- Closes the underside of a mains-powered, 4.7 kg benchtop centrifuge. Datum: rotor axis, z up from the bench, +y to the front; mm.
- Steel base plate: underside z 22.7, M4 threads at (±70, −80), (±66, 82), (−45, −62), (78, −25), (0, 134). Rubber feet, 18.5 across, bear at z 14.5 under the first four. Plate holes, 15 across, at (±68, −55), (±60, 104).
- Upper housing: joint at z 50.5, 237 wide at y −15, from y −112 to 156. Its lip starts 1.35 inside that outline and hangs 2.5.
- Four 3.5 tapping screws, heads 6.6, go up into bosses ending at z 72, at (±68, −55), (±60, 104).
- Rear bracket: opening 86 wide from z 24 up; plate tongue below it, 65.6 wide.
- Lock lever, 6 × 3.4, hangs to z 15 at (56, 58). A pen must push it 8 mm, 38 degrees clockwise from +x.
- Cooling air enters below; fingers must not.
- Wiped with ethanol; 3,000 a year.

The tray encloses mains parts, so it is flame-rated PC-ABS. At 3,000 a year a two-plate injection mould suits it, with 2.5 mm walls, 2.5 degrees of draft outside and a 22 mm radius round the belly.

The plate carries the machine's weight. Seven hollow seats rise to z 22.7, and feet and screws clamp them against it, so the floor hardly bends. The front screw, at (0, 134), sits where the flat floor ends: the belly's curve begins at y 133.4 and alone would leave 0.5 mm under the front edge of its 8 mm head. A flat pad, 9 mm across, therefore surrounds that hole at z 14.5 and stands up to 0.6 mm proud of the curve. Four wells reach up to z 72. Their bores, at least 8.6 mm wide, pass the 6.6 mm screw heads, which bear on a 2 mm end.

The rim is rebated 2.8 mm deep and leaves 0.2 mm beside the upper housing's lip, so the joint closes on the outer edge.

Air enters through eighteen slots of 36 × 4.5 mm, about 2,800 mm² in all and too narrow for a finger. A separate slot, 21 × 5 mm, lies along the lock lever's swing and leaves room for a pen behind it.

The part in CadQuery (millimetres):

```python
"""Lower housing."""

from math import hypot, radians, sqrt, tan
import cadquery as cq

CLEAR = {2: 2.4, 3: 3.4, 4: 4.5}
WALL, DRAFT = 2.5, 1
CORNER_R = WALL / 2
FLOOR_Z = 14.5
SEAM_Z = 50.5
BODY_PLAN = (118.5, -15, 340, 156, -112, 28)
BELLY_R = 22
BELLY_DRAFT = 2.5
LIP = 2.5
NOTCH_W = 87
NOTCH_Z = 24
WELLS, WELL_Z = [(-68, -55), (68, -55), (-60, 104), (60, 104)], 72
FEET = [(-70, -80), (70, -80), (-66, 82), (66, 82)]
TRAY_SCREWS = [(-45, -62), (78, -25), (0, 134)]
BACK_Y = -98
BRACKET_W = 64.6
PLATE_T = 4.76
PLATE_TOP = 27.5
PLATE_Z = PLATE_TOP - PLATE_T
SUPPLY_AT = (-78, 0)
DRIVE_AT = (-12, 93)
LOCK = -38
HOOK_T = 3.42
HOOK_Y = 79
LINK_X = 10
LINK_Y = HOOK_Y + HOOK_T / 2


def turned(points):
    """A solid about z from its half section."""
    return cq.Workplane("XZ").polyline(points).close().revolve(360, (0, 0, 0), (0, 1, 0))


def plan(half, waist, side_r, nose, rear, corner, inset=0):
    """The housing's kind of outline: a flat rear, two side arcs and a round nose, all tangent."""
    centre, length = half - side_r, nose - waist
    nose_r = (side_r**2 - centre**2 - length**2) / (2 * (side_r - length))
    scale = (side_r - inset) / hypot(centre, length - nose_r)
    meet_x, meet_y = centre - centre * scale, waist + (length - nose_r) * scale
    heel = centre + sqrt((side_r - inset) ** 2 - (rear + inset - waist) ** 2)
    outline = (
        cq.Workplane("XY")
        .moveTo(-heel, rear + inset)
        .lineTo(heel, rear + inset)
        .threePointArc((half - inset, waist), (meet_x, meet_y))
        .threePointArc((0, nose - inset), (-meet_x, meet_y))
        .threePointArc((inset - half, waist), (-heel, rear + inset))
        .close()
    )
    return outline.val().fillet2D(corner - inset, outline.vertices("<Y").vals())


def prism(inset, z, height, taper=DRAFT):
    """The body's outline drawn up or down from z, narrowing by the taper."""
    start = plan(*BODY_PLAN, inset)
    end = plan(*BODY_PLAN, inset + abs(height) * tan(radians(taper)))
    sections = [
        start.moved(cq.Location(cq.Vector(0, 0, z))),
        end.moved(cq.Location(cq.Vector(0, 0, z + height))),
    ]
    return cq.Workplane(obj=cq.Solid.makeLoft(sections, True))


def tray_form(inset=0):
    form = prism(inset, SEAM_Z, FLOOR_Z + inset - SEAM_Z, BELLY_DRAFT)
    return form.faces("<Z").edges().fillet(BELLY_R - inset)


def rear_opening(width, height, z, draft):
    """A trapezoid that widens upwards from z to the full width, cut outwards from the back."""
    low, high = width / 2 - height * tan(radians(draft)), width / 2
    return (
        cq.Workplane("XZ", origin=(0, BACK_Y, 0))
        .polyline([(-low, z), (low, z), (high, z + height), (-high, z + height)])
        .close()
        .extrude(16)
    )


def tray_notch():
    notch = rear_opening(NOTCH_W - 1, 30, NOTCH_Z, DRAFT).edges("|Y").edges("<Z").fillet(4)
    return notch.union(rear_opening(BRACKET_W + 2, 3, PLATE_Z - 0.3, 3))


def well(inset=0):
    """The tube that a housing screw is reached through; with the full inset, its bore."""
    tube = turned([(0, FLOOR_Z - inset), (7 - inset, FLOOR_Z - inset), (6.3 - inset, WELL_Z - inset), (0, WELL_Z - inset)])
    return tube.faces(">Z").edges().fillet(2.9 - inset)


def round_roots(body, points):
    """Fillets where the posts at the points rise from the floor."""
    roots = []
    for x, y in points:
        around = cq.selectors.BoxSelector((x - 9, y - 9, FLOOR_Z + 2), (x + 9, y + 9, FLOOR_Z + 5), boundingbox=True)
        roots += body.edges(around).vals()
    return body.newObject(roots).fillet(CORNER_R)


tray = tray_form().cut(tray_form(WALL))
tray = tray.cut(prism(1.15, SEAM_Z, -LIP - 0.3))  # rebate for the upper housing's lip
tray = tray.cut(tray_notch())

for x, y in WELLS:
    tray = tray.union(well().translate((x, y, 0)))
tray = round_roots(tray, WELLS)
for x, y in WELLS:
    tray = tray.cut(well(2).translate((x, y, 0)))
tray = tray.cut(cq.Workplane("XY").pushPoints(WELLS).circle(2).extrude(2 * WELL_Z))

# the base plate's seats
SEATS = FEET + TRAY_SCREWS
seat = turned([(0, FLOOR_Z + 1), (4.5, FLOOR_Z + 1), (4.3, PLATE_Z), (0, PLATE_Z)])
for x, y in SEATS:
    tray = tray.union(seat.translate((x, y, 0)))
tray = round_roots(tray, SEATS)

# a flat pad for the front screw's head, where the belly's curve begins; the pad's seam is turned to the rear, into the flat floor
pad = turned([(0, FLOOR_Z), (4.5, FLOOR_Z), (4.55, FLOOR_Z + 1), (0, FLOOR_Z + 1)])
tray = tray.union(pad.rotate((0, 0, 0), (0, 0, 1), -90).translate((*TRAY_SCREWS[-1], 0)))
tray = tray.cut(cq.Workplane("XY").pushPoints(SEATS).circle(CLEAR[4] / 2).extrude(PLATE_Z + 2))

# air inlets, and the slot through which a pen frees the lid
inlets = [
    (x, y + 8 * (row - 2.5))
    for x, y in [(0, 0), (SUPPLY_AT[0] + 6, 0), (DRIVE_AT[0], DRIVE_AT[1] - 8)]
    for row in range(6)
]
tray = tray.cut(cq.Workplane("XY", origin=(0, 0, FLOOR_Z)).pushPoints(inlets).slot2D(36, 4.5).extrude(WALL))
pen_slot = (
    cq.Workplane("XY")
    .rect(21, 5)
    .extrude(WALL)
    .edges("|Z")
    .fillet(1.5)
    .translate((LINK_X + 1.5, LINK_Y, FLOOR_Z))
    .rotate((0, 0, 0), (0, 0, 1), LOCK)
)
tray = tray.cut(pen_slot)

result = tray
```
